Design the service cover in the back of a serving robot's skirt. Battery, fuses and boards are behind it, so it comes off often, and it gets knees, chairs and mop water.

Heights are from the floor, and widths from the robot's upright axis. The skirt is 3.1 mm thick, with an opening 216 wide and 470 high, corners R24, centred at height 390. Its outside is a half-ellipse at each level, given as half width / depth behind the axis:

- 119: 261 / 261
- 143: 264 / 264
- 190: 263 / 262
- 265: 258 / 257
- 340: 250 / 249
- 415: 240 / 238
- 487: 228 / 224
- 560: 212 / 206
- 640: 190 / 182
- 715: 167 / 156

The skirt holds eight M4 threaded inserts, 119 to each side of the middle, at heights 195, 325, 455 and 585. We build 150 a year, painted to match the skirt.

Water runs down the skirt, so the cover lies over the opening and not in it. It laps the edge by 22 mm all round, which makes it 260 x 514 with R46 corners. A flush cover would leave an open joint for the mop and would need a rebate in the skirt. A plain lap doesn't keep water out at the top edge: its 0.2 mm gap opens upward, and what runs down the skirt gets in behind the cover, toward the battery and boards. So the cover carries its own seal, a self-adhesive strip of soft closed-cell EPDM foam, 6 wide and 3 thick. It lies in a groove 8 wide and 1.6 deep inside the top lap, which runs round both top corners and ends 12 mm above the top screws. Groove and gap leave the foam 1.8 mm, so it is squeezed by 40%. The side and bottom laps have no seal. The skirt widens downward, so water that leaves the seal's ends runs outward, and is out from under the side laps some 80 mm lower.

The back is curved both ways, which rules out flat sheet. I vacuum-form ABS to the skirt's own curve, rout the outline and the seal's groove, drill and paint, and then stick the foam in. The inside stands 0.2 mm off the skirt, so that paint on both faces doesn't make it rock. The wall is 3.2 mm, and 1.6 mm over the groove, which stays clear of the screws and has the skirt behind it.

The eight 4.5 mm holes fall in the middle of the side laps, 11 mm from the opening and 11 mm from the cover's edge. The top and bottom edges have no screws, and I rely on the curve to keep them down. The foam may push with 0.05 N/mm2 at most when squeezed by 40%, which is 0.3 N per millimetre of its length. Round a curve of some 200 mm radius that makes a pull of 60 N along the top edge, which the top screws hold. If the edge still lifts, the foam keeps touching the skirt for the first 1.2 mm.

The part in CadQuery (millimetres):

```python
"""Hatch."""

import math
import cadquery as cq

LEFT, RIGHT = 1, -1
SIDES = (LEFT, RIGHT)
CLEAR = {3: 3.4, 4: 4.5, 5: 5.5, 6: 6.6, 8: 9}  # clearance holes by screw size
SKIRT = [(91, 232, 232, 232, 2, 2), (104, 250, 250, 250, 2, 2), (119, 261, 261, 261, 2, 2), (143, 264, 264, 264, 2, 2), (190, 263, 262, 262, 2, 2),
         (265, 258, 255, 257, 2, 2), (340, 250, 245, 249, 2, 2), (415, 240, 232, 238, 2, 2), (487, 228, 216, 224, 2, 2), (560, 212, 197, 206, 2, 2),
         (640, 190, 166, 182, 2, 2), (715, 167, 134, 156, 2, 2), (790, 147, 111, 126, 2, 2), (828, 138, 103, 106, 2, 2), (850, 135, 100, 100, 2, 2),
         (880, 135, 100, 100, 2, 2), (905, 135, 100, 100, 2, 2)]
PAST = 6  # how far a half's surface runs on past its parting
HATCH_Z, HATCH_W, HATCH_H, HATCH_R, HATCH_LAP, HATCH_WALL = 390, 216, 470, 24, 22, 3.2  # at the back: battery, switchgear, boards and loom connector stand behind it
HATCH_SCREW_X, HATCH_SCREW_Z = (HATCH_W + HATCH_LAP) / 2, [HATCH_Z + h for h in (-195, -65, 65, 195)]


def prism(width, height, radius, end):
    """A rounded rectangle around the hatch's middle, extruded from y = 300 to end."""
    return (
        cq.Workplane("XZ", origin=(0, 300, HATCH_Z))
        .rect(width, height)
        .extrude(300 - end)
        .edges("|Y")
        .fillet(radius)
    )


def bisect(values, x):
    """How many of the rising values are no greater than x."""
    return sum(v <= x for v in values)


def running(lengths):
    """The running total of the lengths, from 0."""
    out = [0]
    for length in lengths:
        out.append(out[-1] + length)
    return out


def eased(rows, step, sizes=6):
    """Rows at even steps on smooth curves through the given ones; the first columns are sizes."""
    gaps = [math.dist(a[:sizes], b[:sizes]) / math.sqrt(2) for a, b in zip(rows, rows[1:])]
    rates = [[(v - u) / h for u, v in zip(a, b)] for a, b, h in zip(rows, rows[1:], gaps)]
    slopes = [rates[0], *([2 * p * q / (p + q) if p * q > 0 else 0 for p, q in zip(a, b)] for a, b in zip(rates, rates[1:])), rates[-1]]
    run, out = running(gaps), []
    count = round(run[-1] / step)
    for i in range(count + 1):
        k = min(bisect(run, i * run[-1] / count), len(gaps)) - 1
        h, t = gaps[k], (i * run[-1] / count - run[k]) / gaps[k]
        out.append([(1 + 2 * t) * (1 - t) ** 2 * a + t * (1 - t) ** 2 * h * p + t * t * (3 - 2 * t) * b + t * t * (t - 1) * h * q
                    for a, b, p, q in zip(rows[k], rows[k + 1], slopes[k], slopes[k + 1])])
    return [out[0], *([(u + 4 * v + w) / 6 for u, v, w in zip(a, b, c)] for a, b, c in zip(out, out[1:], out[2:])), out[-1]]


def upright(rows, step):
    """Rows of an upright body as chords across its parting, the plane y = 0."""
    return eased([(-a, z, a, z, front, back, m, n) for z, a, front, back, m, n in rows], step)


def spot(row, turn):
    """The point of a row's back half section, turn radians from its crest."""
    u0, v0, u1, v1 = row[:4]
    high, power = row[5], row[7]
    reach = (abs(math.sin(turn)) ** power + abs(math.cos(turn)) ** power) ** (-1 / power)
    across, up = reach * math.sin(turn), reach * math.cos(turn) * high
    return cq.Vector((u0 + u1 + across * (u1 - u0)) / 2, up, (v0 + v1 + across * (v1 - v0)) / 2)


def net(rows, steps=24):
    """Points on the back half of a body, evenly spaced along each row and running on past the parting."""
    out = []
    past = cq.Vector(0, PAST, 0)
    for row in rows:
        fine = [spot(row, math.pi * (k / 96 - 0.5)) for k in range(97)]
        fine = [fine[0] - past, *fine, fine[-1] - past]
        run = running((b - a).Length for a, b in zip(fine, fine[1:]))
        marks = [(min(bisect(run, s), len(run) - 1) - 1, s) for s in (run[-1] * k / steps for k in range(steps + 1))]
        out.append([fine[i] + (fine[i + 1] - fine[i]) * ((s - run[i]) / (run[i + 1] - run[i])) for i, s in marks])
    return out


def grown(points, by):
    """A net moved outward along its normals (inward if by is negative); its first and last rows stay flat."""
    last, wide, out = len(points) - 1, len(points[0]) - 1, []
    normal = lambda i, j: (points[i][min(j + 1, wide)] - points[i][max(j - 1, 0)]).cross(points[min(i + 1, last)][j] - points[max(i - 1, 0)][j]).normalized()
    middle = points[last // 2]
    by *= math.copysign(1, normal(last // 2, wide // 2).dot(middle[wide // 2] - (middle[0] + middle[-1]) * 0.5))
    for i, row in enumerate(points):
        moves = [normal(i, j) * by for j in range(wide + 1)]
        if i in (0, last):
            axis = (row[-1] - row[0]).cross(row[wide // 2] - row[0]).normalized()
            moves = [m - axis * (m - moves[wide // 2]).dot(axis) for m in moves]
        out.append([p + m for p, m in zip(row, moves)])
    return out


def lofted(points, by):
    """The solid under a net, grown by so much."""
    wires = [
        cq.Wire.assembleEdges([
            cq.Edge.makeSpline(r, parameters=[float(k) for k in range(len(r))]),
            cq.Edge.makeLine(r[-1], r[0]),
        ])
        for r in grown(points, by)
    ]
    return cq.Workplane(obj=cq.Solid.makeLoft(wires))


def row_at(rows, z):
    k = min(max(bisect([r[1] for r in rows], z), 1), len(rows) - 1)
    t = (z - rows[k - 1][1]) / (rows[k][1] - rows[k - 1][1])
    return [a + (b - a) * t for a, b in zip(rows[k - 1], rows[k])]


def on(rows, angle, z):
    """The place on the back of an upright body, angle degrees from its crest toward +x, at a height; its z is normal to the surface."""
    point = lambda a, h: spot(row_at(rows, h), math.radians(a))
    across = (point(angle + 1, z) - point(angle - 1, z)).normalized()
    normal = across.cross(point(angle, z + 2) - point(angle, z - 2)).normalized()
    return cq.Plane(point(angle, z), across, normal)


SKIRT_ROWS = upright(SKIRT, 13)


def skirt_body(by):
    return lofted(net(SKIRT_ROWS), by)


HATCH_PLACES = [on(SKIRT_ROWS, s * math.degrees(math.asin(HATCH_SCREW_X / row_at(SKIRT_ROWS, z)[2])), z) for z in HATCH_SCREW_Z for s in SIDES]
HATCH_OUTLINE = (HATCH_W + 2 * HATCH_LAP, HATCH_H + 2 * HATCH_LAP, HATCH_R + HATCH_LAP)
HATCH_LIFT = HATCH_WALL + 0.2
SEAL_W, SEAL_DEPTH, SEAL_END = 8, 1.6, HATCH_SCREW_Z[-1] + 12  # the groove for a foam strip 6 x 3, and the height at which its ends stop


def seal_outline(by):
    """The middle line of the laps, moved outward by so much."""
    return HATCH_W + HATCH_LAP + 2 * by, HATCH_H + HATCH_LAP + 2 * by, HATCH_R + HATCH_LAP / 2 + by


# The seal's groove runs along the top lap and round both top corners.
groove = (
    skirt_body(HATCH_LIFT - HATCH_WALL + SEAL_DEPTH)
    .intersect(prism(*seal_outline(SEAL_W / 2), 100))
    .cut(prism(*seal_outline(-SEAL_W / 2), 90))
    .cut(cq.Workplane("XY").box(300, 210, 600).translate((0, 195, SEAL_END - 300)))
)

cover = (
    skirt_body(HATCH_LIFT)
    .intersect(prism(*HATCH_OUTLINE, 100))
    .cut(skirt_body(HATCH_LIFT - HATCH_WALL))
    .cut(groove)
)
for place in HATCH_PLACES:
    cover = cover.cut(cq.Workplane(place).circle(CLEAR[4] / 2).extrude(12, both=True))

result = cover
```
